A compressor breathes through two round intake filters, and this part joins each to its cylinder head and holds the felt: 60,000 a year. It screws into a G1/4 port in the head's front face, which is the datum; a guard extends 8 mm out from there, with a 24 mm opening round the port. The felt is a disc 52 mm across and 8 mm thick, and a 55 mm round cap enters as far as 38 mm out, with three catches, 9 mm wide and 0.9 mm proud, that lock at 42.4 mm. The head is hot, the pump shakes, and someone may knock the finished filter with 50 N at its end, 69 mm out.

Next to a hot head PP would creep in the thread, so the part is moulded in PA6-GF30. A slim neck carries it 17 mm out, past the guard, before it widens to hold the felt.

The felt lies on six ribs 30.5 mm out, with a chamber of about 11 mm behind it, so its whole face draws air. The bore there is about 1 mm smaller than the felt, which closes the edge.

Three windows in the rim take the cap's catches. They open towards the head, so the mould forms them without slides.

The G1/4 thread is cut after moulding, with a 2 mm groove that lets it screw right home. That groove is the weak point: 11.3 mm outside and about 7 mm inside. A 50 N knock at 69 mm bends it with 3.5 Nm, or 29 MPa, well within this nylon's strength.

The model, in FreeCAD:

```python
"""Filter base."""

import math

import FreeCAD as App
import Part
from FreeCAD import Vector

G14 = (13.157, 1.337)
FILTER_R = 27.5
FILTER_SEAM = 38
LATCH_Z = 42.5
WALL = 2  # mouldings

FILTER_ROOM = [(0, -9), (3.4, -9), (3.6, 2), (5.8, 4), (6.1, 19), (FILTER_R - 2.3, 19), (FILTER_R - WALL, FILTER_SEAM), (FILTER_R + 0.1, FILTER_SEAM),
               (FILTER_R + 0.3, 46), (0, 46)]
FELT_Z = 30.5
UNDERCUT_D, UNDERCUT_W = 11.3, 2  # lets the thread screw home

O = Vector(0, 0, 0)
X = Vector(1, 0, 0)
Z = Vector(0, 0, 1)


def turned(profile):
    """Solid of revolution about Z from (radius, z) points."""
    points = [Vector(r, 0, z) for r, z in profile]
    return Part.Face(Part.makePolygon(points + points[:1])).revolve(O, Z, 360)


def rims(solid, radius):
    """Circular edges of the given radius."""
    return [e for e in solid.Edges if isinstance(e.Curve, Part.Circle) and abs(e.Curve.Radius - radius) < 0.01]


def tapered_box(length, width, height, taper_x, taper_y):
    """Box centred on Z, standing on z = 0, its sides leaning in by the tapers in degrees."""
    x, y = length / 2, width / 2
    x2 = x - height * math.tan(math.radians(taper_x))
    y2 = y - height * math.tan(math.radians(taper_y))
    wedge = Part.makeWedge(-x, 0, -y, -y2, -x2, x, height, y, y2, x2)
    return wedge.rotated(O, X, 90)


def latch_lug():
    """Lug of 3.6 x 17 with rounded corners, 9 high, 1 degree of draft."""
    corner_r = 1 - 9 * math.tan(math.radians(1))
    parts = [tapered_box(3.6, 15, 9, 1, 0)]
    for x, y, angle in ((0.8, 7.5, 0), (-0.8, 7.5, 90), (-0.8, -7.5, 180), (0.8, -7.5, 270)):
        centre = Vector(x, y, 0)
        parts.append(Part.makeCone(1, corner_r, 9, centre, Z, 90).rotated(centre, Z, angle))
    return tapered_box(1.6, 17, 9, 0, 1).multiFuse(parts).removeSplitter()


def filter_base_moulding(stock=0.3):
    body = turned([(0, -9), (G14[0] / 2 + stock / 2, -9), (G14[0] / 2 + stock, 0), (8.3, 0), (8.6, 17), (FILTER_R - 0.3, 17), (FILTER_R, 36),  # G1/4
                   (FILTER_R + 2.3, 36), (FILTER_R + 2.5, 46), (0, 46)])
    body = body.makeFillet(1, rims(body, 8.6))  # neck to floor
    body = body.makeFillet(2, rims(body, FILTER_R - 0.3))  # floor to wall

    # the lugs hang from the rim
    lug = latch_lug().rotated(O, X, 180).translated(Vector(FILTER_R + 2.2, 0, 46))
    body = body.multiFuse([lug.rotated(O, Z, angle) for angle in (90, 210, 330)]).removeSplitter()

    room = turned(FILTER_ROOM)
    room = room.makeFillet(1, rims(room, 6.1) + rims(room, FILTER_R - 2.3))
    body = body.cut(room)

    # the felt lies on these
    rib = tapered_box(14, 1.6, FELT_Z - 19, 0.7, 0.7).translated(Vector(FILTER_R - 8.2, 0, 19))
    body = body.multiFuse([rib.rotated(O, Z, angle) for angle in range(0, 360, 60)]).removeSplitter()

    # windows for the cap's barbs
    window = tapered_box(10, 11, LATCH_Z - 35, 1, 1).translated(Vector(FILTER_R, 0, 35))
    inside = Part.makeCylinder(FILTER_R, LATCH_Z)
    for angle in (90, 210, 330):
        body = body.cut(window.rotated(O, Z, angle).cut(inside))
    return body.removeSplitter()


# the thread is cut, not moulded
undercut = Part.makeCylinder(G14[0], UNDERCUT_W, Vector(0, 0, -UNDERCUT_W)).cut(
    Part.makeCylinder(UNDERCUT_D / 2, UNDERCUT_W, Vector(0, 0, -UNDERCUT_W)))

result = filter_base_moulding(0).cut(undercut).removeSplitter()
Part.show(result)
```
